We need the rear cover of an integrated motor. It closes the housing, clamps the power board and cools it. Depth runs back from the housing's rear edge; heights are from the shaft axis.

- Housing: 42 mm wide, with a lip 39.6 mm wide and 1.5 mm deep.
- Power board: 36.5 mm wide, from -18.25 to 32.5 mm high, back at 9.9 mm depth. Pin ends stand 1.4 mm out of it.
- Four M2.5 screws on a 27 mm square clamp the board against posts.
- The board's hot, live copper, 18 x 10 mm, is centred 12 mm high. A pad needs a 0.8 mm gap there.
- The panel beside it is 36 mm high, bevelled from 33 mm. Its tongues reach in 1.5 mm, up to 33.8 mm high. A 0.25 mm film crosses the joint.
- A setting switch, 5.4 x 11.8 mm, lies under the panel, centred at 3.5 mm depth.
- Air 40 °C. 30,000 a year.

This cover is also the heat sink, so it is metal. A380 die-casting forms the bosses, wells, ribs and all holes with no machining afterwards. The outside has 1.5° draft, except on the panel side.

Four bosses, 2.3 mm high, press the board on its posts. The cover stops on them and stays 0.3 mm short of the housing. If it met the housing first, the board could be loose. A rebate 1.5 mm deep, 0.2 mm clear on each side, takes the lip.

Because the bosses rest on the board, the heat boss is set from the same plane: 1.5 mm high, leaving 0.8 mm for the pad. The rear wall is 2.8 mm thick in the middle. Five grooves, 1.4 mm deep and 45 mm long, add surface over the boss and leave 1.4 mm of metal.

The roof's underside, at 34 mm, clears the tongues. Its front edge has a notch, 12.6 x 5.6 mm, to reach the switch, and its top a 0.25 mm recess for the film.

The part in CadQuery (millimetres):

```python
"""Rear cover. z = 0 is its front edge, 0.3 mm behind the housing's rear edge, and depth runs toward -z; y is the height from the shaft axis."""

from math import radians, tan
import cadquery as cq

FRAME = 42
HALF = FRAME / 2
BODY_L = 73
FRONT_CAP_L = 10
SHEET_T = 0.5
STATOR_SHEETS = 58
STACK_L = STATOR_SHEETS * SHEET_T
REAR_CAP_L = 9
BASE_L = 10
STACK_FRONT = -FRONT_CAP_L
STACK_REAR = STACK_FRONT - STACK_L
MOTOR_REAR = STACK_REAR - REAR_CAP_L
SEAM = MOTOR_REAR - BASE_L
SEAM_GAP = 0.3  # the rear cover seats on the power board, and never on the housing
REAR_SEAM = SEAM - SEAM_GAP
REAR_COVER_L = BODY_L + REAR_SEAM
OUTSIDE_DRAFT = 1
ROOT_R = 0.5
CAP_CORNER = 4
BASE_IN = 18.8
BASE_CLEAR = 2.9
POST_DRAFT = 2
LIP_OUT = 19.8
LIP_H = 1.5
LIP_PLAY = 0.2
POWER_POSTS = 27
BOARD_T = 1.6
POWER_FRONT = -66.3
POWER_BACK = POWER_FRONT - BOARD_T
PAD_W = 18
PAD_H = 10
PAD_SQUEEZED = 0.8
PAD_Y = 12
FILM_T = 0.25
PANEL_HALF = 19.5
PANEL_TOP, BEVEL_FOOT, COVER_WALL = 36, 33, 1.75
PANEL_SEAT = PANEL_TOP - FILM_T
PANEL_UNDER = PANEL_SEAT - COVER_WALL
OVERLAY_BACK, OVERLAY_CROWN, OVERLAY_HALF = -70.8, 0.5, 18.7
OVERLAY_SHOULDER = -14.3
OVERLAY_NOSE = -4.2
OVERLAY_NOSE_HALF = 15
OVERLAY_PLAY = 0.25
REAR_DRAFT, BACK_CROWN, BACK_EDGE, BACK_BEVEL = 1.5, 0.7, (1.1, 2.8), 0.9
SWITCH_NOTCH_W, SWITCH_NOTCH_L = 12.6, 5.6
REAR_IN, REAR_FLOOR, REAR_BOSS_D, REAR_WELL_D, REAR_WELL_SEAT = 19, -70.2, 6.4, 5.4, -70.3
FIN_GROOVES, FIN_PITCH, FIN_GROOVE_W, FIN_SPAN, FIN_ROOT = 5, 4, 2.2, (-16, 29), -71.6


def row(count, pitch):
    return [(k - (count - 1) / 2) * pitch for k in range(count)]


def grid(width, height):
    return [(x, y) for x in row(2, width) for y in row(2, height)]


def both_sides(half):
    """A whole outline from its upper half."""
    return [(x, -y) for x, y in half] + half[::-1]


def cut_square(half, corner, top=None, top_corner=None):
    """A square about the axis with its corners cut; the side toward the panel may stand higher and have other corners."""
    top = half if top is None else top
    across, down = (corner, corner) if top_corner is None else top_corner
    right = [(half - corner, -half), (half, corner - half), (half, top - down), *([(half - across, top)] if across else [])]
    return right + [(-x, y) for x, y in right[::-1]]


def slope(length, angle):
    return length * tan(radians(angle))


def edges_at(part, z):
    return part.edges().filter(lambda e: abs(e.BoundingBox().zmin - z) + e.BoundingBox().zlen < 0.001)


POWER_SCREWS = grid(POWER_POSTS, POWER_POSTS)


def side_plane(y, z=0):
    """A workplane parallel to the panel, at height y; a sketch on it has its x along the part's z, and its y along the part's x."""
    return cq.Workplane(cq.Plane(origin=(0, y, z), xDir=(0, 0, 1), normal=(0, 1, 0)))


def inner_corner(half):
    """The cut corner of a square that lies evenly inside the frame."""
    return CAP_CORNER - (HALF - half) * (2 - 2 ** 0.5)


def overlay_outline(plane, more=0):
    back, half = OVERLAY_BACK - more, OVERLAY_HALF + more
    return (
        plane.polyline(both_sides([(back, half), (OVERLAY_SHOULDER, half), (OVERLAY_NOSE + more, OVERLAY_NOSE_HALF + more)]))
        .threePointArc((back - OVERLAY_CROWN, 0), (back, -half))
        .close()
    )


def back_plan(plane):
    """The rear cover's plan: cut corners and a faintly crowned back."""
    corner = BACK_CROWN - REAR_COVER_L
    side = HALF - slope(REAR_COVER_L - BACK_CROWN - BACK_EDGE[1], REAR_DRAFT)
    half = [(corner, side - BACK_EDGE[0]), (corner + 4 * BACK_EDGE[1], side + 3 * BACK_EDGE[0]), (FRAME, side + 3 * BACK_EDGE[0])]
    return plane.polyline(both_sides(half)).threePointArc((-REAR_COVER_L, 0), (corner, -half[0][1])).close()


def screw_cones(z, radius, end_radius, length):
    """A cone on the axis of each screw, from level z; a negative length runs toward the back."""
    cone = cq.Solid.makeCone(radius, end_radius, abs(length), cq.Vector(0, 0, 0), cq.Vector(0, 0, 1 if length > 0 else -1))
    return cq.Workplane("XY", origin=(0, 0, z)).pushPoints(POWER_SCREWS).eachpoint(lambda loc: cone.moved(loc), True)


back, floor, lean = -REAR_COVER_L, REAR_FLOOR - REAR_SEAM, slope(REAR_COVER_L, REAR_DRAFT)
bevel = (HALF - PANEL_HALF, PANEL_TOP - BEVEL_FOOT)
rebate = LIP_OUT + LIP_PLAY
heel = [(-HALF - BACK_EDGE[0] + lean, back + 2 * BACK_EDGE[1]), (-HALF - BACK_EDGE[0] + lean, back), (-HALF + BACK_EDGE[0] + lean, back)]
notch = [(-SWITCH_NOTCH_L, SWITCH_NOTCH_W / 2), (0, SWITCH_NOTCH_W / 2 + slope(SWITCH_NOTCH_L, 1))]

cover = (
    cq.Workplane("XY")
    .polyline(cut_square(HALF, CAP_CORNER, PANEL_TOP, bevel)).close()
    .workplane(offset=back)
    .polyline(cut_square(HALF - lean, CAP_CORNER, PANEL_TOP, bevel)).close()
    .loft(ruled=True)
)
cover = cover.intersect(back_plan(side_plane(0)).extrude(FRAME, both=True))
# the back leans forward above the foot of the panel's bevel
plan = back_plan(side_plane(BEVEL_FOOT)).val()
rise = cq.Vector(0, bevel[1], BACK_BEVEL).normalized() * BODY_L
cover = cover.intersect(cq.Solid.extrudeLinear(plan, [], rise).fuse(cq.Solid.extrudeLinear(plan, [], rise * -1)))
cover = cover.cut(cq.Workplane("YZ").polyline(heel).close().extrude(HALF, both=True))
cover = cover.cut(overlay_outline(side_plane(PANEL_SEAT, -REAR_SEAM), OVERLAY_PLAY).extrude(FILM_T))

# the room for the power board, and the rebate for the housing's lip
cover = cover.cut(
    cq.Workplane("XY")
    .polyline(cut_square(REAR_IN, inner_corner(REAR_IN), PANEL_UNDER, (1, 1.5))).close()
    .extrude(floor, taper=POST_DRAFT)
)
cover = edges_at(cover, floor).fillet(ROOT_R)
cover = cover.cut(
    cq.Workplane("XY")
    .polyline(cut_square(rebate, inner_corner(rebate), BASE_IN, (0, 0))).close()
    .extrude(-LIP_H, taper=OUTSIDE_DRAFT)
)
cover = cover.cut(side_plane(BEVEL_FOOT).polyline(both_sides(notch)).close().extrude(bevel[1]))

# bosses that clamp the board, and the one that takes its heat
cover = cover.union(screw_cones(floor, REAR_BOSS_D / 2 + 0.1, REAR_BOSS_D / 2, POWER_BACK - REAR_FLOOR))
pad = cq.Sketch().rect(PAD_W + 2 * 0.15, PAD_H + 2 * 0.15).vertices().fillet(1.2)
cover = cover.union(
    cq.Workplane("XY", origin=(0, PAD_Y, floor))
    .placeSketch(pad)
    .extrude(POWER_BACK - PAD_SQUEEZED - REAR_FLOOR, taper=5)
)
cover = (
    edges_at(cover, floor)
    .filter(lambda e: abs(e.Center().x) < REAR_IN - 3 and abs(e.Center().y) < REAR_IN - 1)
    .fillet(ROOT_R)
)
cover = cover.cut(screw_cones(REAR_WELL_SEAT - REAR_SEAM, REAR_WELL_D / 2, REAR_WELL_D / 2 + 0.2, -BODY_L - REAR_WELL_SEAT))
cover = cover.cut(screw_cones(REAR_WELL_SEAT - REAR_SEAM, BASE_CLEAR / 2, BASE_CLEAR / 2 + 0.15, POWER_BACK - REAR_WELL_SEAT))

# cooling ribs
cover = cover.cut(
    cq.Workplane("XY", origin=(0, 0, FIN_ROOT - REAR_SEAM))
    .pushPoints([(x, sum(FIN_SPAN) / 2) for x in row(FIN_GROOVES, FIN_PITCH)])
    .slot2D(FIN_SPAN[1] - FIN_SPAN[0], FIN_GROOVE_W, 90)
    .extrude(-BODY_L - FIN_ROOT, taper=-8)
)

result = cover
```
